A drone's 2.6 kg battery needs holding down by two equal straps across its width; that makes 200 a year.

Measure from the plane the strap's ends stand on, and from the battery's middle. The battery is 136 mm wide, its top is 32 mm up, and its upper edges are rounded to 5 mm. A foam strip, 110 x 12 x 3 mm, goes between strap and battery and should be squeezed to 2 mm. M3 threads lie 79 mm to each side of the middle. The cradle leaves a gap 15 mm wide for the strap, and the lid is 38 mm up.

In a 3 g rebound each strap holds 40 N upward. The battery is changed often, so the strap must go on and off with the lid removed and nothing else.

Foam, battery and threads fix the line: up one side, across at 34 mm, and down the other, with a foot at each end. Sheet does this with four bends, so the strap is laser-cut from 0.91 mm 5052-H32, which bends without cracking at a 1.5 mm inside radius.

It is 14 mm wide, to drop into the 15 mm gap. Inside it measures 137 mm, half a millimetre of play on each side of the battery. The top face reaches 34.9 mm, 3 mm below the lid.

Under load the thin top bows, and the stiff battery then bears on the ends of the foam, 13.5 mm in from the legs. That gives 20 N x 13.5 mm = 270 N mm on a section of 1.93 mm3: 140 MPa, against about 190 for this temper. The feet have 3.4 mm holes and are open to a key from above.

CAD program (CadQuery, mm):

```python
"""Battery strap."""

import cadquery as cq

BATTERY = (136, 272, 31)
PAD_T = 1
STRAP_PAD_SQUEEZED = 2
STRAP_T = 0.91
STRAP_W = 14
STRAP_R = 1.5
STRAP_X = 79
STRAP_END = 85
CLEAR = {2: 2.4, 2.5: 2.9, 3: 3.4, 4: 4.5, 5: 5.5}
STRAP_SIDE, STRAP_H = BATTERY[0] / 2 + 0.5 + STRAP_T / 2, PAD_T + BATTERY[2] + STRAP_PAD_SQUEEZED

inner, outer = STRAP_SIDE - STRAP_T / 2, STRAP_SIDE + STRAP_T / 2
strap = (
    cq.Workplane("XZ")
    .polyline([
        (-STRAP_END, 0), (-inner, 0), (-inner, STRAP_H), (inner, STRAP_H), (inner, 0), (STRAP_END, 0),
        (STRAP_END, STRAP_T), (outer, STRAP_T), (outer, STRAP_H + STRAP_T),
        (-outer, STRAP_H + STRAP_T), (-outer, STRAP_T), (-STRAP_END, STRAP_T),
    ])
    .close()
    .extrude(STRAP_W / 2, both=True)
)

# inside of the bends, then outside
strap = strap.edges("|Y").edges("not (<X or >X)").edges("not (<Z or >Z)").fillet(STRAP_R)
strap = strap.edges("|Y").edges("not (<X or >X)").edges("<Z or >Z").fillet(STRAP_R + STRAP_T)

holes = (
    cq.Workplane("XY")
    .pushPoints([(-STRAP_X, 0), (STRAP_X, 0)])
    .circle(CLEAR[3] / 2)
    .extrude(2, both=True)
)

result = strap.cut(holes)
```
